The impeller of a 92 mm fan moves 50 l/s against about 100 Pa at about 7,500 rpm, turning anticlockwise seen from the inlet. Heights are from the outlet face.

It is formed round two steel parts and must lock to both:

- A cup, 44.4 mm outside, from 15.5 to 34.5 mm, 1.21 mm thick. Its top has an 8 mm centre hole, and six holes each of 3 mm at 7 mm radius, 2.4 mm at 17.2 mm and 5 mm at 13.5 mm. The 5 mm ones are air vents.
- A 4 mm shaft, knurled from 30.5 to 35 mm.

A 5.4 mm spring presses on it at 29.5 mm. A magnet in the cup needs a stop at 30.5 mm. Above 28 mm, the stator inside reaches 16.8 mm radius and 32.3 mm height. Its middle is open to 7.2 mm radius above 28.5 mm.

The duct's radius is 44.3 mm. A 48 mm base ends at 14.5 mm. The rotor must be balanced in two planes. Air is at 50 °C; 200,000 a year.

Cup and shaft go into the injection mould, and PBT-GF30 V0 flows round them. Through the cup's 3 mm holes it forms 4.4 mm heads, and through the 2.4 mm holes six stops for the magnet. A ribbed boss holds the shaft's knurl and meets the spring.

The hub is 48 mm across, in line with the base. Nine blades each turn through 31° at the hub, out of a 40° pitch. They don't hide one another along the axis, so two mould halves are enough. With edges 1.3 mm thick, eleven would overlap.

The tips run at 43.6 mm radius, 0.7 mm inside the duct. A blade weighs about 1 g, so it pulls with 0.001 × 785² × 0.034 = 21 N. Over a root of about 35 mm² that is 0.6 MPa.

For balancing putty there are twelve pockets, 1 mm deep, in the hub's face, and a groove 1 mm wide round the cup at the other end.

CAD program (CadQuery, mm):

```python
"""Impeller. Moulded over cup and shaft: the plastic runs through the cup's holes and forms heads under them. Balancing putty is left out"""

from math import cos, radians, sin, tan
import cadquery as cq

DEPTH = 38
DRAFT = 0.6
BLADES, BLADE_START, BLADE_CAMBER = 9, -72, 0.43
BLADE_ROWS = [(23, -31, 17, 0, 33, 1.3, 2.6),
              (34, -27.5, 18.5, 1.5, 34, 1.2, 2.3),
              (45, -21.5, 20.2, -0.5, 34.5, 1.1, 2)]
TIP_R, HUB_R, HUB_Z, HUB_TOP, HUB_EDGE_R = 43.6, 24, 15.5, 36.5, 4
SHAFT_D = 4
BEARING_Z = (3.3, 22.1)
CLIP_T = 0.6
GROOVE_D = 2.3
GROOVE_W = 0.7
SHAFT_Z, SHAFT_TOP, KNURL_Z, KNURL_D, CHAMFER = 1.3, 35, 30.5, 4.2, 0.3
JOURNAL_D = SHAFT_D - 0.01  # the inner rings slide, so that the spring preloads both bearings
GROOVE_Z = BEARING_Z[0] - CLIP_T
HUB_WALL, HUB_BOSS_D, HUB_BOSS_Z, HUB_RIBS, HUB_RIB_T, HUB_RIB_H = 2, 7.4, 29.5, 6, 1, 3
MAGNET_D = 42.2
MAGNET_Z = HUB_Z
MAGNET_H = 15
MAGNET_GRIP = 0.25
CUP_T, CUP_BEND_R, CUP_HOLE_D, CUP_TOP = 1.21, 2.4, 8, HUB_TOP - HUB_WALL
CUP_D = MAGNET_D - MAGNET_GRIP + 2 * CUP_T
STAKES, STAKE_R, STAKE_D, STAKE_HEAD_D, STAKE_HEAD_H = HUB_RIBS, 7, 3, 4.4, 0.8
VENTS, VENT_R, VENT_D = 6, 13.5, 5  # air from behind the blades cools the winding and leaves here
STOPS, STOP_R, STOP_W = 6, 17.5, 2.4  # the magnet's seat, moulded through holes in the cup
FEED_R, FEED_D = 17.2, 2.4
PUTTY_POCKETS, PUTTY_R, PUTTY_L, PUTTY_W, PUTTY_DEPTH = 12, 18.2, 7, 2.4, 1
RIM_GROOVE_W, RIM_GROOVE_DEPTH = 1, 1.5  # between the hub's rim and the cup: the second plane for balancing putty


def polar(r, angle, z=0):
    return cq.Vector(r * cos(radians(angle)), r * sin(radians(angle)), z)


def lean(height):
    return height * tan(radians(DRAFT))


def level(z):
    return cq.Workplane("XY", origin=(0, 0, z))


def cone(bottom_r, top_r, z, height):
    return cq.Workplane(obj=cq.Solid.makeCone(bottom_r, top_r, height, cq.Vector(0, 0, z)))


def chord(row):
    """The upright plane through a row's two edges, with its origin on the trailing edge, and the chord's run and rise in it."""
    r, trail_angle, trail_z, lead_angle, lead_z = row[:5]
    run = polar(r, lead_angle) - polar(r, trail_angle)
    plane = cq.Plane(polar(r, trail_angle, trail_z), run, run.cross(cq.Vector(0, 0, 1)))
    return plane, run.Length, lead_z - trail_z


def aerofoil(rows, camber):
    """One blade, lofted through cambered sections."""
    sections = []
    for row in rows:
        plane, run, rise = chord(row)
        edge, middle = row[5] / 2, row[6] / 2
        sections.append(
            cq.Workplane(plane)
            .moveTo(-edge, 0)
            .threePointArc((camber * run - middle, rise / 2), (run - edge, rise))
            .lineTo(run + edge, rise)
            .threePointArc((camber * run + middle, rise / 2), (edge, 0))
            .close()
            .val()
        )
    return cq.Solid.makeLoft(sections)


def lee(rows, camber, root_z, margin):
    """The room that one blade shades along the axis, as far as root_z."""
    sections = []
    for row in rows:
        plane, run, rise = chord(row)
        edge, root = row[5] / 2 + margin, root_z - row[2]
        sections.append(
            cq.Workplane(plane)
            .moveTo(0, 0.1)
            .threePointArc((camber * run, rise / 2), (run, rise - 0.1))
            .lineTo(run + edge, rise - 0.1)
            .lineTo(run + edge + 0.4, root)
            .lineTo(-edge - 0.4, root)
            .lineTo(-edge, 0.1)
            .close()
            .val()
        )
    return cq.Solid.makeLoft(sections)


def make_shaft():
    """The knurl at its head is drawn smooth"""
    return (
        level(SHAFT_Z).circle(JOURNAL_D / 2).extrude(SHAFT_TOP - SHAFT_Z)
        .union(level(KNURL_Z).circle(KNURL_D / 2).extrude(SHAFT_TOP - KNURL_Z))
        .faces("<Z or >Z").edges().chamfer(CHAMFER)
        .cut(level(GROOVE_Z).circle(SHAFT_D).circle(GROOVE_D / 2).extrude(GROOVE_W))
    )


def make_rotor_cup():
    return (
        level(HUB_Z).circle(CUP_D / 2).extrude(CUP_TOP - HUB_Z)
        .faces(">Z").edges().fillet(CUP_BEND_R + CUP_T)
        .faces("<Z").shell(-CUP_T)
        .cut(level(0).circle(CUP_HOLE_D / 2).extrude(DEPTH))
        .cut(level(0).polarArray(STAKE_R, 0, 360, STAKES).circle(STAKE_D / 2).extrude(DEPTH))
        .cut(level(0).polarArray(FEED_R, 0, 360, STOPS).circle(FEED_D / 2).extrude(DEPTH))
        .cut(level(0).polarArray(VENT_R, 180 / VENTS, 360, VENTS).circle(VENT_D / 2).extrude(DEPTH))
    )


blade, cup, shaft = aerofoil(BLADE_ROWS, BLADE_CAMBER), make_rotor_cup(), make_shaft()
under, shade = CUP_TOP - CUP_T, lee(BLADE_ROWS, BLADE_CAMBER, HUB_Z - 1, 0.15)
# under each blade the hub's draft runs the other way
pad = cone(HUB_R + 0.05, HUB_R + 0.05 + lean(HUB_TOP - HUB_Z), HUB_Z, HUB_TOP - HUB_Z).intersect(cq.Workplane(obj=shade))
blades = cq.Workplane().newObject([
    shape.rotate(cq.Vector(0, 0, 0), cq.Vector(0, 0, 1), BLADE_START + k * 360 / BLADES)
    for k in range(BLADES)
    for shape in (blade, pad.val())
])
room = level(0).circle(CUP_D / 2).extrude(CUP_TOP).faces(">Z").edges().fillet(CUP_BEND_R + CUP_T)

impeller = (
    cone(HUB_R, HUB_R - lean(HUB_TOP - HUB_Z), HUB_Z, HUB_TOP - HUB_Z)
    .faces(">Z").edges().fillet(HUB_EDGE_R)
    .union(blades)
    .intersect(level(0).circle(TIP_R).extrude(DEPTH))
    .cut(room)
)

# Vents, balancing pockets and groove, ribbed boss, stakes and the magnet's stops
impeller = (
    impeller
    .cut(level(0).polarArray(VENT_R, 180 / VENTS, 360, VENTS).circle(VENT_D / 2).extrude(DEPTH))
    .cut(
        level(HUB_TOP)
        .polarArray(PUTTY_R, 180 / PUTTY_POCKETS, 360, PUTTY_POCKETS)
        .slot2D(PUTTY_L, PUTTY_W, 90)
        .extrude(-PUTTY_DEPTH)
    )
    .cut(level(0).circle(CUP_D / 2 + RIM_GROOVE_W).extrude(HUB_Z + RIM_GROOVE_DEPTH))
    .union(level(under).circle(CUP_HOLE_D / 2).extrude(CUP_T))
    .union(cone(HUB_BOSS_D / 2, CUP_HOLE_D / 2, HUB_BOSS_Z, under - HUB_BOSS_Z))
    .union(
        level(under - STAKE_HEAD_H)
        .polarArray(STAKE_R, 0, 360, STAKES)
        .circle(STAKE_HEAD_D / 2)
        .extrude(STAKE_HEAD_H + CUP_T)
    )
)
rib = (
    cq.Workplane("XZ")
    .moveTo(HUB_BOSS_D / 2, under)
    .lineTo(HUB_BOSS_D / 2, under - HUB_RIB_H)
    .lineTo(HUB_BOSS_D / 2 + HUB_RIB_H, under)
    .close()
    .extrude(HUB_RIB_T / 2, both=True)
)
for k in range(HUB_RIBS):
    impeller = impeller.union(rib.rotate((0, 0, 0), (0, 0, 1), k * 360 / HUB_RIBS))

stop_l = (CUP_D - CUP_T) / 2 - STOP_R
impeller = (
    impeller
    .union(level(under).polarArray(FEED_R, 0, 360, STOPS).circle(FEED_D / 2).extrude(CUP_T))
    .union(
        level(MAGNET_Z + MAGNET_H)
        .polarArray(STOP_R + stop_l / 2, 0, 360, STOPS)
        .rect(stop_l, STOP_W)
        .extrude(under - MAGNET_Z - MAGNET_H)
    )
    .cut(cup)
    .cut(shaft)
)

result = impeller
```
